RF current of about 8 A has to pass from a chamber's electrode into the showerhead screwed beneath it, evenly all round. Two machined faces touch reliably only near their screws, so we want a contact piece between them.

Both discs are 280 mm across and concentric. They meet on a flat ring from 244 to 280 mm diameter, and are drawn together by twelve M5 screws on a 262 mm circle, 68 mm apart. Inside the ring is the gas plenum. Outside, an earthed wall stands only 3 mm from the discs' rim, so nothing may project there. The piece may add 0.2 mm to the stack at most.

It sees vacuum, silane, ammonia and fluorine cleaning plasma, and is handled whenever the showerhead comes off for cleaning. Make 25 a year.

Embossed foil of 316L, 0.1 mm thick, makes the contact. Its small peaks are squeezed between the two faces and touch them between the screws as well as beside them. Stainless steel keeps these peaks springy and stands the cleaning plasma; soft aluminium foil would be pressed flat. The foil is ordered embossed to 0.15 to 0.2 mm over its peaks. They then stand at least 0.05 mm proud of the foil, where plain foil would touch only near the screws, as the bare faces do. Higher peaks could add more than the 0.2 mm that the stack allows; these keep within it even before they are squeezed. The program draws the foil flat, at its sheet's 0.1 mm, and notes the size over the peaks beside it.

The ring measures 278 mm outside and 246 mm inside. That is 1 mm back from both edges of the land, so no thin edge points at the earthed wall or hangs in the gas, even if the foil lies slightly off centre.

Twelve 5.5 mm holes on the 262 mm circle let the M5 screws through and hold the ring in place. They lie in the middle of its 16 mm width, with 5.25 mm of foil left on each side.

The outline is cut by laser, as 25 a year don't pay for a cutting die. The ring is then cleaned for vacuum.

CAD program (FreeCAD, mm):

```python
"""Foil gasket. Carries the RF from electrode to showerhead; its embossed peaks are drawn flat"""

import FreeCAD as App
import Part
from FreeCAD import Vector
from math import cos, radians, sin

Z = Vector(0, 0, 1)
CLEAR = {3: 3.4, 4: 4.5, 5: 5.5, 6: 6.6, 8: 9, 10: 11}
PLATEN_D = 280
FOIL_T = 0.1  # the sheet; ordered embossed to 0.15 to 0.2 over the peaks
PLENUM_D = 244
SHOWER_CIRCLE = 262


def polar(r, angle, z=0):
    return Vector(r * cos(radians(angle)), r * sin(radians(angle)), z)


def bolt_circle(d, count, z=0, start=0):
    return [polar(d / 2, start + 360 * k / count, z) for k in range(count)]


def ring(outside, bore, z):
    base = Vector(0, 0, z[0])
    height = z[1] - z[0]
    return Part.makeCylinder(outside / 2, height, base).cut(Part.makeCylinder(bore / 2, height, base))


def drill(shape, d, mouths, way, depth):
    return shape.cut([Part.makeCylinder(d / 2, depth, mouth, way) for mouth in mouths])


foil = ring(PLATEN_D - 2, PLENUM_D + 2, (0, FOIL_T))
foil = drill(foil, CLEAR[5], bolt_circle(SHOWER_CIRCLE, 12), Z, FOIL_T)

result = foil
Part.show(result)
```
